The underside of a painting machine's base, which houses the electrics, has to be closed against splashes and dirt from the floor. Datum: the middle of the front edge; x to the sides, y to the rear.

- Rails 50 mm wide, level underneath, frame the opening. The front one covers y 0 to 50 between x ±740, the rear one y 1,080 to 1,130 between x ±1,000, and the side ones x 1,040 to 1,090 on both sides.
- Foot plates project below at x 740 to 830 and 1,000 to 1,090, y 0 to 90, and at x 1,000 to 1,090, y 1,040 to 1,130, on both sides. Keep about 5 mm off them; slots of that width may stay open.
- On each side a cross member at x 830 to 1,000, y 0 to 90, level underneath with the rails, closes the space between the front foot plates.
- It carries only its own weight and dropped tools. Keep it under 20 kg.
- Quantity: 120 a year.

Only weight and tightness matter, so I take the thinnest sheet that welds well to tube: 1 mm DC01. The outline is 2,130 x 1,080 mm, which comes out of a standard 2,500 x 1,250 mm sheet in one piece, and weighs 17.6 kg.

The edges end in the middle of the rails. That gives a 25 mm lap for the welds and keeps the raw edge away from the outside. At the front corners the sheet is cut back to y 95 and x 735, and at the rear corners to x 995 and y 1,035, which clears every foot plate by 5 mm. The slots left round the foot plates are the price of a flat blank with straight cuts. The 170 mm of slot behind each cross member is not: it is no wider than the 5 mm allowed, but a tongue on the blank from x 835 to 995, reaching forward to y 65, would lap the member by 25 mm and close most of it. It adds under 0.1 kg and no bend, so add one on each side before the sheet is cut.

It has no bends and no holes. The laser cuts it, it is welded to the rails from below, and the powder coat covers sheet and frame together.

The part in FreeCAD (millimetres):

```python
"""Floor sheet."""

import FreeCAD as App
import Part
from FreeCAD import Vector

TUBE = 90
RAIL = 50
OPENING, SIDE_W = 740, 350  # half the front opening; width of a side frame
OUTER = OPENING + SIDE_W
BASE_D = 1130
FLOOR_T = 1

x, y, post = OUTER - RAIL / 2, RAIL / 2, TUBE + 5
half = [(OPENING - 5, y), (OPENING - 5, post), (x, post), (x, BASE_D - post), (OUTER - post, BASE_D - post), (OUTER - post, BASE_D - y)]
corners = half + [(-a, b) for a, b in half[::-1]]
outline = Part.makePolygon([Vector(a, b, 0) for a, b in corners + corners[:1]])

result = Part.Face(outline).extrude(Vector(0, 0, FLOOR_T))
Part.show(result)
```
